A mower's front wheel has two rows of eight free rollers round its rim. Each row is held by two halves that meet in the plane of the roller pins; design the half that closes it. Take that plane as z = 0.

The pins are 5 mm thick and 50 long, tangent at radius 69 and 45° apart. They turn in the halves. Each roller is 32 mm across and 41.4 long over its core. The wheel rolls on radius 85. The other half has four pilot holes for 2.9 mm screws, 16 deep, at radius 45, 90° apart and midway between rollers.

The row slides over a drum up to 67.2 mm across, with nine lobes up to 9.2 wide (six 60° apart, three more midway in every second gap), one of the six 11.25° from a screw, that reach radius 39.5 and drive it with up to 7 N m. The stack is clamped on a face 12 mm from z = 0. The outer row sits the other way up: there the drum drives the other half, and this half lies past the drum's end, round a cover up to 65.8 mm across with six lobes up to 7.8 wide and, in line with the drum's other three, three screw heads 5.5 across at radius 35.2.

A landing puts 275 N on one roller. Grit and water get everywhere. Four per mower, 200,000 a year.

Splitting the row at the pins' plane makes every pin seat an open half round, 5.25 across, so the tool pulls straight and the rollers simply drop in. PA6-GF30 gives the stiffness and a fair running surface for a steel pin.

Eight arms grow from a ring with 3 mm walls. Each ends in an elbow that holds one end of two neighbouring pins. The elbows' faces stand 42 mm apart, 0.3 mm clear of a roller at each end, and their corners reach radius 82.3, so they stay 2.7 mm off the ground. A pin bears on 4 mm at each end: 138 N / (5 × 4) = 7 MPa, shared with the other half.

The 3 mm flange has a hole shaped like the drum but with twelve notches: nine for the drum's lobes, and three for the cover's screw heads, which fall in the other gaps when the row is turned over. In the inner row it is about 0.15 mm clear at the drum's widest place, so torque goes through the lobes and not the screws. In the outer row it is about 0.9 mm clear of the cover, so the other half drives this one through the four screws: at most 7 N m / 45 mm = 156 N, or 39 N on each, which is little for a 2.9 mm screw. Four sunk wells take the screw heads below the clamped face.

The part in FreeCAD (millimetres):

```python
"""Roller keeper."""

import math
import FreeCAD as App
import Part
from FreeCAD import Vector

WALL = 3
CLEAR = {2.9: 3.2, 3: 3.4, 3.5: 3.9, 4: 4.5, 4.2: 4.6}
O = Vector(0, 0, 0)
X = Vector(1, 0, 0)
Y = Vector(0, 1, 0)
Z = Vector(0, 0, 1)


def tan(degrees):
    return math.tan(math.radians(degrees))


def rect(x0, x1, y0, y1, r=0):
    return [(x0, y0, r), (x1, y0, r), (x1, y1, r), (x0, y1, r)]


def outline(corners, z=0, inset=0):
    """A closed wire at height z through corners (x, y) or (x, y, radius), moved inward by inset."""
    if sum(a[0] * b[1] - b[0] * a[1] for a, b in zip(corners, [*corners[1:], corners[0]])) < 0:
        corners = corners[::-1]
    points, bends, edges = [Vector(c[0], c[1], z) for c in corners], [], []
    for k, p in enumerate(points):
        u = (p - points[k - 1]).normalize()
        v = (points[(k + 1) % len(points)] - p).normalize()
        turn, middle = math.atan2(u.cross(v).z, u.dot(v)), Z.cross(u + v).normalize()
        p = p + middle * (inset / math.cos(turn / 2))
        if len(corners[k]) > 2 and corners[k][2]:
            r = max(corners[k][2] - math.copysign(1, turn) * inset, 0.4)
            reach = r * abs(math.tan(turn / 2))
            bends.append((p - u * reach, p + middle * math.copysign(r / math.cos(turn / 2) - r, turn), p + v * reach))
        else:
            bends.append((p,))
    for bend, following in zip(bends, [*bends[1:], bends[0]]):
        if len(bend) > 1:
            edges.append(Part.Arc(*bend).toShape())
        edges.append(Part.LineSegment(bend[-1], following[0]).toShape())
    return Part.Wire(edges)


def tapered(corners, z0, z1, draft):
    """The outline at z0, narrowing toward z1 by the draft in degrees."""
    return Part.makeLoft([outline(corners, z0), outline(corners, z1, abs(z1 - z0) * tan(draft))], True, True)


def lathe(*profile):
    """The half section (r, z) or (r, z, radius), revolved about z."""
    return Part.Face(outline(list(profile)).rotated(O, X, 90)).revolve(O, Z, 360)


def around(solid, count, first=0):
    return [solid.rotated(O, Z, first + 360 * k / count) for k in range(count)]


WHEEL_SEAT = 30
DRUM_R = 33
LOBE_R = 35.2
LOBE_W = 8
LOBES = 12


def drum_outline(z0, z1, play=0):
    """The drum's outline with its lobes, widened by play all round."""
    tip = LOBE_R + 3.7
    corners = [(DRUM_R - 2, -LOBE_W / 2), (tip, -LOBE_W / 2, 3.6), (tip, LOBE_W / 2, 3.6), (DRUM_R - 2, LOBE_W / 2)]
    lobe = Part.Face(outline(corners, z0, -play)).extrude(Z * (z1 - z0))
    drum = Part.makeCylinder(DRUM_R + play, z1 - z0, Vector(0, 0, z0))
    return drum.fuse(around(lobe, LOBES)).removeSplitter()


ROW_Z, ROLLERS, ROW_TURN = 42, 8, 11.25
ROLLER_AT = 69
ROLLER_L = 40
PIN_D = 5
PIN_L = 50
SCREWS_AT, SCREWS = 45, 4
depth = WHEEL_SEAT - ROW_Z

half = ROLLER_L / 2 + 1
corner = ROLLER_AT * tan(180 / ROLLERS)

# One arm, on the x axis: two half elbows and a web
elbow = Part.makeCylinder(7, corner - half + 4, Vector(ROLLER_AT, -corner - 4, 0), Y)
elbow = elbow.rotated(O, Z, 180 / ROLLERS).common(Part.makeBox(100, 50, 40, Vector(0, 0, -20)))
web = Part.Face(Part.makePolygon([
    Vector(47.5, -9, 0), Vector(73, -9, 0), Vector(71, -9, -5.5),
    Vector(49, -9, -11.5), Vector(47.5, -9, -11.5), Vector(47.5, -9, 0),
])).extrude(Y * 18)
web = web.common(tapered([(46, -4), (53, -2), (61, -2), (72, -4), (72, 4), (61, 2), (53, 2), (46, 4)], 0, -12, 2))
arm = elbow.fuse([elbow.mirror(O, Y), web]).removeSplitter()
arm = arm.common(Part.makeBox(100, 60, -depth, Vector(0, -30, depth)))

seat_r, seat_l = (PIN_D + 0.25) / 2, PIN_L / 2 + 0.2
seats = [
    Part.makeCylinder(seat_r, seat_l, Vector(ROLLER_AT, 0, 0), -Y).rotated(O, Z, 180 / ROLLERS),
    Part.makeCylinder(seat_r, seat_l, Vector(ROLLER_AT, 0, 0), Y).rotated(O, Z, -180 / ROLLERS),
]
arm = arm.cut([*seats, tapered(rect(70, 79, -1.4, 1.4, 1), 1, -4.6, 4)]).removeSplitter()

# The ring, with its arms and screw posts
carrier = lathe((47, 0), (50, 0), (49.3, depth, 2.5), (30, depth), (30, depth + WALL), (46.5, depth + WALL, 1))
carrier = carrier.rotated(O, Z, ROW_TURN)
post_l = -depth - 1
post = Part.makeCone(9.4 / 2 + post_l * tan(1), 9.4 / 2, post_l, Vector(SCREWS_AT, 0, -post_l))
carrier = carrier.fuse(around(arm, ROLLERS, ROW_TURN) + around(post, SCREWS, ROW_TURN)).removeSplitter()

carrier = carrier.cut(drum_outline(depth - 1, depth + 4, 0.75))

head_l = -depth + 1 - WALL
shank = Part.makeCylinder(CLEAR[2.9] / 2, 5, Vector(SCREWS_AT, 0, -4))
head = Part.makeCone(5.9 / 2 + head_l * tan(1), 5.9 / 2, head_l, Vector(SCREWS_AT, 0, depth - 1))
carrier = carrier.cut(around(shank.fuse(head), SCREWS, ROW_TURN)).removeSplitter()

result = carrier
Part.show(result)
```
